Every blade of a robotic mower must swing freely on its own pivot under a disc turning at 2,900 rpm, and the owner must be able to change it with a hand tool. The blade is 0.6 mm thick with a 6.3 mm hole; its underside is the datum, the disc's face lies 1.2 mm above it, and an M4 brass thread begins there and goes 8 mm up. The blade pulls sideways with 24 N, wet grass and soil pass underneath all season, and with three to a mower 60,000 are needed a year.

The screw has to be tight while the blade stays loose, so it gets a shoulder. It is 6 mm across and 1.2 mm long and clamps on the brass seat. The blade keeps 0.3 mm of play round it and 0.6 mm along it. The pull acts 2.3 mm from the first thread. Even without help from the clamped shoulder it bends the 3 mm thread relief by only 24 x 2.3 / 2.65 = 21 MPa, so M4 is ample.

The head is 9 mm across, which overlaps the blade's hole by 1.35 mm all round. It is 2.4 mm high and narrows to 7 mm toward the ground. A 3 mm hex socket, 1.8 mm deep, takes a common key.

Stainless 304 withstands wet grass and heads well. At 60,000 a year I have head, shoulder and socket headed from wire, and the thread and its relief rolled, so no metal is cut away.

The model, in FreeCAD:

```python
"""Blade screw."""

import math

import FreeCAD as App
import Part
from FreeCAD import Vector

DISC_Z = 1.2
BLADE_THREAD = (DISC_Z + 1.4, DISC_Z + 8)  # a DIN 76 relief lies between it and the shoulder
BLADE_SCREW_HEAD = [(0, -2.4), (3.5, -2.4), (4.5, -1.4), (4.5, 0), (3, 0), (3, DISC_Z)]


def polygon(points):
    return Part.Face(Part.makePolygon([*points, points[0]]))


def turned(profile):
    """An outline of (radius, z) revolved about the Z axis."""
    face = polygon([Vector(r, 0, z) for r, z in profile])
    return face.revolve(Vector(0, 0, 0), Vector(0, 0, 1), 360)


screw = turned([*BLADE_SCREW_HEAD, (1.5, DISC_Z), (1.5, BLADE_THREAD[0]), (2, BLADE_THREAD[0]), (2, BLADE_THREAD[1]), (0, BLADE_THREAD[1])])

corner_radius = 1.5 / math.cos(math.pi / 6)
hexagon = polygon([
    Vector(corner_radius * math.cos(i * math.pi / 3), corner_radius * math.sin(i * math.pi / 3), -2.4)
    for i in range(6)
])
screw = screw.cut(hexagon.extrude(Vector(0, 0, 1.8)))

result = screw
Part.show(result)
```
